In the nose of a survey drone, one fitting on the belly must locate the front of a 2.3 kg battery, hold down the front of its tray and carry an airspeed sensor. With x from the centreline, y from the nose and z from the ground, the pack is 90 mm wide, its front face stands at y = 127.5 and its underside at z = 216; the tray is 2 mm thick, lies on z = 211 and has two keyholes at x = ±26, y = 162, with slots 4.8 mm wide and entries of 8.8, while the sensor's lugs rest on z = 190 at x = ±14.5, y = 138 and take 2.2 mm tapping screws. The belly there is a curved 1 mm skin that can't take screws, flight loads put up to 68 N on the tray, no metal may pass through the tray under the cells, and 200 fittings are needed a year.

Three jobs at different heights over a curved belly suit one sintered PA12 piece. It is bonded by a 1.2 mm foot that follows the skin with 0.15 mm for adhesive, so no screw meets the shell.

The stops are two walls, 3 mm thick, that begin at x = ±31 and run out to the skin. They rise to z = 226, 10 mm up the pack's face, which is past its rounded edge; the middle stays open.

Two 7 mm posts carry the tray at z = 211. Each ends in a 4 mm stud with an 8 mm head, 2.4 mm above the post: the 2 mm tray slides under with 0.4 to spare. Nylon studs keep metal away from the cells.

Two more posts end at z = 190, with 1.7 mm pilot holes for the sensor's screws.

The model, in CadQuery:

```python
"""Battery seat. The battery's front stops, the studs that its tray hooks under, and the airspeed sensor's posts."""

import cadquery as cq
import math

HULL = [  # station y, half width, top, bottom, fullness of the section (2 is an ellipse)
    (0, 10, 250, 230, 2.0), (10, 20, 259, 223, 2.1), (30, 34, 273, 212, 2.4), (70, 51, 287, 195, 2.9),
    (130, 67, 301, 179, 3.4), (210, 79, 311, 169, 3.8), (300, 82, 318, 166, 3.9), (400, 78, 322, 167, 3.9),
    (520, 67, 321, 175, 3.8), (640, 56, 315.5, 186, 3.6), (740, 48, 309, 198, 3.4), (860, 38, 300, 213, 3.1),
    (1010, 27, 291, 231, 2.7), (1120, 23, 287, 240, 2.3), (1202, 21, 286, 244, 2.0)]
HULL_JOINTS = (3, 995, 1202)  # the shells run from the camera's ring to the tail seat
PARTING, HULL_DRAFT = (239.5, 0.016), 1.2  # the plane between the two shells: z at the nose and rise; their draft from it
HULL_WALL, FITTING_WALL = 1.0, 1.2
HULL_FIT = HULL_WALL + 0.15  # what is bonded inside lies so far under the outside
BOSS_D = 7
PILOT_D = 1.7
AIRSPEED_AT = (0, 138, 190)
AIRSPEED_EARS = [(-14.5, 0, 0), (14.5, 0, 0)]
DECK_Z = 211
PLATE_T = 2
TRAY_STUDS = [(26, 162)]
STUD_D = 4
STUD_HEAD = (8, 1.5)
STUD_PLAY = 0.4
BATTERY = (90, 205, 65)
BATTERY_Y = 230
BATTERY_STOP = (31, 3, 226)
POST_D = 7
PUSHER_Z = 265


def between(rows, at, knots):
    """The row at a station, on smooth curves through the given rows that never overshoot them."""
    k = min(max(sum(knot <= at for knot in knots) - 1, 0), len(rows) - 2)
    step = knots[k + 1] - knots[k]
    t, row = (at - knots[k]) / step, []
    for column in zip(*rows):
        rates = [(b - a) / (q - p) for a, b, p, q in zip(column, column[1:], knots, knots[1:])]
        slopes = [rates[0], *(2 * p * q / (p + q) if p * q > 0 else 0 for p, q in zip(rates, rates[1:])), rates[-1]]
        row.append((1 + 2 * t) * (1 - t) ** 2 * column[k] + t * t * (3 - 2 * t) * column[k + 1]
                   + step * t * (1 - t) * ((1 - t) * slopes[k] - t * slopes[k + 1]))
    return row


def hull_row(y, inset=0.0):
    """Half width, top, bottom and fullness of the fuselage at y, or of a surface so far inside it."""
    knots = [math.sqrt(r[0] + 12) for r in HULL]
    here, ahead, behind = (between(HULL, math.sqrt(y + d + 12), knots) for d in (0, -1, 1))
    width, top, bottom = (here[i] - way * inset * math.hypot(1, (behind[i] - ahead[i]) / 2) for i, way in ((1, 1), (2, 1), (3, -1)))
    outer, inner = (here[1] + (here[2] - here[3]) / 2) / 2, (width + (top - bottom) / 2) / 2
    shoulder = (outer * 0.5 ** (1 / here[4]) - (outer - inner) / math.sqrt(2)) / inner  # the wall is as thick on the diagonals
    return width, top, bottom, -1 / math.log2(shoulder)


def parting_z(y):
    """Height of the fuselage's widest line: on the shells' parting, and behind them rising to the pusher's axis."""
    (z, rise), (_, start, end) = PARTING, HULL_JOINTS
    return z + rise * y + (max(y - start, 0) / (end - start)) ** 2 * (PUSHER_Z - z - rise * end)


def hull_points(y, inset, side, count=16):
    """x and z over the back or the belly, from the parting on the left to the right."""
    width, top, bottom, n = hull_row(y, inset)
    high, points = (top if side > 0 else bottom) - parting_z(y), []
    for k in range(count + 1):
        c, s = math.cos(k * math.pi / count), math.sin(k * math.pi / count) * (k < count)
        r = (abs(c) ** n + s ** n) ** (-1 / n)
        points.append(((width - math.tan(math.radians(HULL_DRAFT)) * abs(high) * r * s) * r * c, parting_z(y) + high * r * s))
    return points


def hull_edge(y, inset, side):
    points = [cq.Vector(x, y, z) for x, z in hull_points(y, inset, side)]
    pace = (points[8].z - points[0].z) * math.pi / 16
    lean = -math.tan(math.radians(HULL_DRAFT)) * abs(pace)
    tangents = [cq.Vector(lean, 0, pace), cq.Vector(lean, 0, -pace)]
    return cq.Edge.makeSpline(points, tangents=tangents, parameters=list(range(17)), scale=False)


def hull_stations(y0, y1):
    a, b = math.sqrt(y0 + 12), math.sqrt(y1 + 12)
    count = max(round((b - a) / 0.6), 5)
    return [(a + (b - a) * k / count) ** 2 - 12 for k in range(count + 1)]


def hull(y0, y1, inset=0.0):
    """The fuselage between two stations."""
    sections = [cq.Wire.assembleEdges([hull_edge(y, inset, 1), hull_edge(y, inset, -1)]) for y in hull_stations(y0, y1)]
    return cq.Workplane(obj=cq.Solid.makeLoft(sections))


def block(x0, x1, y0, y1, z0, z1):
    return cq.Workplane(origin=(x0, y0, z0)).box(x1 - x0, y1 - y0, z1 - z0, centered=False)


def rods(origin, places, d, length):
    return cq.Workplane(origin=origin).pushPoints(places).circle(d / 2).extrude(length)


def across(half):
    """An outline or pattern from its left half."""
    return [*half, *((-x, y) for x, y in reversed(half))]


def belly_strip(x, y0, y1):
    """A foot that lies on the belly."""
    return block(-x, x, y0, y1, 150, 225).cut(hull(y0 - 3, y1 + 3, HULL_FIT + FITTING_WALL))


(stop_x, stop_t, stop_top), stop_y, (stud_x, stud_y) = BATTERY_STOP, BATTERY_Y - BATTERY[1] / 2, TRAY_STUDS[0]
y0, y1 = stop_y - stop_t, stud_y + POST_D
studs = across(TRAY_STUDS)
stop = block(stop_x, 90, y0, stop_y, 150, stop_top)

result = (
    belly_strip(stop_x + 2, y0 + 1, y1)
    .union(stop)
    .union(stop.mirror("YZ"))
    .union(rods((0, 0, 160), studs, POST_D, DECK_Z - 160))
    .union(rods(AIRSPEED_AT, AIRSPEED_EARS, BOSS_D, -30))
    .intersect(hull(y0 - 5, y1 + 5, HULL_FIT))
    .union(rods((0, 0, DECK_Z), studs, STUD_D, PLATE_T + STUD_PLAY))
    .union(rods((0, 0, DECK_Z + PLATE_T + STUD_PLAY), studs, *STUD_HEAD))
    .cut(rods(AIRSPEED_AT, AIRSPEED_EARS, PILOT_D, -5.8))
)
```
